Design the rim of a robotic mower's driven front wheel. Positions count outboard from the middle of the tread, in mm.

- Centre: a steel insert with a hexagon 14 across flats and a flange 19 across and 2 thick at its inboard end. It reaches from −4.5 to 13.5 and is pressed in from inboard. A 20 mm washer closes the outboard end.
- Tyre: rubber, 173.4 inside, 37 wide, stretched on from outboard without glue. Its inside can be moulded to match the rim.
- Wheel cover: held by five 2.9 mm screws from inboard, on a circle of 52 radius. Its bosses end at 8.
- Torque: 3 N m, 5 at peak. Load: 40 N at rest, several times that over kerbs.
- Mud, water and fertiliser.
- 60,000 a year, two per mower.

Mud and fertiliser rule out plain steel, and 60,000 a year suits a mould. Glass-filled PP is stiff enough here, takes up no water and costs less than nylon.

The hub is as long as the insert, 18 mm. Its hexagon is 0.06 mm tight, and a recess takes the flange, so the rim is trapped between flange and washer. At 5 N m the hexagon's faces see about 10 MPa at their corners, which this plastic bears.

A 3 mm web joins hub and barrel. Ten ribs on its inboard side stiffen it against kerbs. The five screw holes lie midway between ribs, so a driver gets in.

The barrel is 174 mm across at its inboard end, so the tyre sits slightly stretched there. Ten keys, 2 mm high, carry the torque into matching grooves instead of trusting friction on wet rubber. A flange of 91 mm radius stops the tyre inboard.

The model, in CadQuery:

```python
"""Wheel rim."""

import math
import cadquery as cq

WALL = 2.5
SMALL_CLEAR = 3.3
TYRE_W = 37.0
WHEEL_X = 185.5
SHAFT_FLATS = 181.0
SHAFT_END = 198.5
INSERT_AF = 14.0
INSERT_FLANGE = (19.0, 2.0)
COVER_SCREW_R, COVER_PHASE = 52.0, 45.0


def slope(degrees):
    return math.tan(math.radians(degrees))


INSERT_L = SHAFT_END + 0.5 - SHAFT_FLATS
RIM_R, RIM_WEB, KEYS = 87.0, 5.0, 10


def rim_keys():
    return (
        cq.Workplane("XY", origin=(0, 0, -TYRE_W / 2))
        .polarArray(RIM_R, 0, 360, KEYS)
        .rect(4, 3)
        .extrude(TYRE_W - 4, taper=0.5)
    )


half, hub0, hub1 = TYRE_W / 2, SHAFT_FLATS - WHEEL_X, SHAFT_FLATS + INSERT_L - WHEEL_X
flange_r, flange_z = (INSERT_FLANGE[0] + 0.3) / 2, hub0 + INSERT_FLANGE[1]

# the recess for the insert's flange is part of the turned profile
rim = (
    cq.Workplane("XZ")
    .polyline([
        (0, flange_z), (flange_r, flange_z), (flange_r + INSERT_FLANGE[1] * slope(1), hub0),
        (11.2, hub0), (11.4, RIM_WEB), (RIM_R - 3, RIM_WEB), (RIM_R - 2.7, -half - WALL), (RIM_R + 4, -half - WALL),
        (RIM_R + 3.9, -half), (RIM_R, -half), (RIM_R - 0.35, half), (RIM_R - 2.9, half), (RIM_R - 3.1, RIM_WEB + 3),
        (10.8, RIM_WEB + 3), (10.6, hub1), (0, hub1),
    ])
    .close()
    .revolve(360, (0, 0), (0, 1))
    .union(rim_keys())
)

# spokes on the inboard side
spoke_in, spoke_out = 10.5, RIM_R - 2
spokes = (
    cq.Workplane("XY", origin=(0, 0, RIM_WEB + 1))
    .workplane(invert=True)
    .polarArray((spoke_in + spoke_out) / 2, -27, 360, KEYS)
    .rect(spoke_out - spoke_in, 2.2)
    .extrude(RIM_WEB + 1 - (hub0 + 0.5), taper=0.5)
)
rim = rim.union(spokes)

insert_hole = (
    cq.Workplane("XY", origin=(0, 0, hub0))
    .polygon(6, 2 * (INSERT_AF - 0.06) / math.sqrt(3))
    .extrude(hub1 - hub0)
)
cover_screws = (
    cq.Workplane("XY", origin=(0, 0, RIM_WEB))
    .polarArray(COVER_SCREW_R, COVER_PHASE + 36, 360, 5)
    .circle(SMALL_CLEAR / 2)
    .extrude(3)
)
rim = rim.cut(insert_hole).cut(cover_screws)

result = rim
```
